- Job: tells a rail-hung feeding wagon that it is near the far end of its run, by tripping a whisker switch as it passes.
- Datum: the rail's underside, and the centre line of a steel box beam that crosses above the rail. The beam is 80 × 80 with 3 mm walls and 6 mm outside corners; its underside is 120 mm above the datum.
- The whisker is a sprung 2.5 mm wire. 185 mm to the left of the rail's centre, as you face the oncoming wagon, it runs 26 to 29 mm below the datum.
- It travels along the rail towards the beam at 250 mm/s and must be struck 100 mm before the beam's centre line.
- Under that line, the wagon's top passes 240 mm below the datum.
- Load: a few newtons from the wire, and the odd knock.
- Damp barn air with ammonia. 200 a year.

The whisker needs a firm edge hanging 100 mm ahead of the beam's middle. A flat plate does that without a fold, so I laser-cut it from 3 mm S235, weld it under the beam and paint the two together.

The plate stands along the rail. The wire meets its edge, and the push acts in the plate's stiff direction. The root is 68 mm wide, which is the flat of the tube between its corner radii, so the weld never runs onto a curve. From there the plate slants forward to a finger 30 mm wide, whose leading edge is 100 mm from the beam's centre line.

The finger ends 45 mm below the rail's underside. The wire crosses at 26 to 29 mm, so it strikes 16 to 19 mm above the tip, which leaves room for a bent whisker or a beam hung slightly high. The free corners are rounded to 8 mm.

CAD program (OpenSCAD, mm):

```openscad
// Marker. Welded under a cross beam, it trips the whisker at the far end of the round
//
// x = 0 is the rail's centre and z = 0 its underside. The beam's centre line is at y = -1100, and the wagon comes towards -y.

$fn = 96;

BRACKET_T = 3;
RAIL_H = 120;
JOIST = 80;
JOIST_WALL = 3;
JOIST_Y = [-1100, 130];
MARKER_X = -185;
MARKER_Y = -1000;
MARKER_W = 30;
MARKER_DROP = 45;
FILLET_R = 8;

root = JOIST / 2 - 2 * JOIST_WALL;

// A point on the line from a through b, half as far again as b
function beyond(a, b) = a + 1.5 * (b - a);

// Rounds inner and outer corners alike
module rounded(r) {
    offset(r = r) offset(r = -2 * r) offset(delta = r) children();
}

// The sides run on past the rail's height and are cut there, so the top corners stay sharp
module outline() {
    left = [MARKER_Y - MARKER_W, 20];
    right = [MARKER_Y, 35];
    difference() {
        rounded(FILLET_R)
            polygon([
                beyond(left, [JOIST_Y[0] - root, RAIL_H]),
                left,
                [MARKER_Y - MARKER_W, -MARKER_DROP],
                [MARKER_Y, -MARKER_DROP],
                right,
                beyond(right, [JOIST_Y[0] + root, RAIL_H])
            ]);
        translate([JOIST_Y[0] - 2 * JOIST, RAIL_H])
            square([4 * JOIST, RAIL_H]);
    }
}

translate([MARKER_X - BRACKET_T, 0, 0])
    rotate([90, 0, 90])
        linear_extrude(BRACKET_T)
            outline();
```
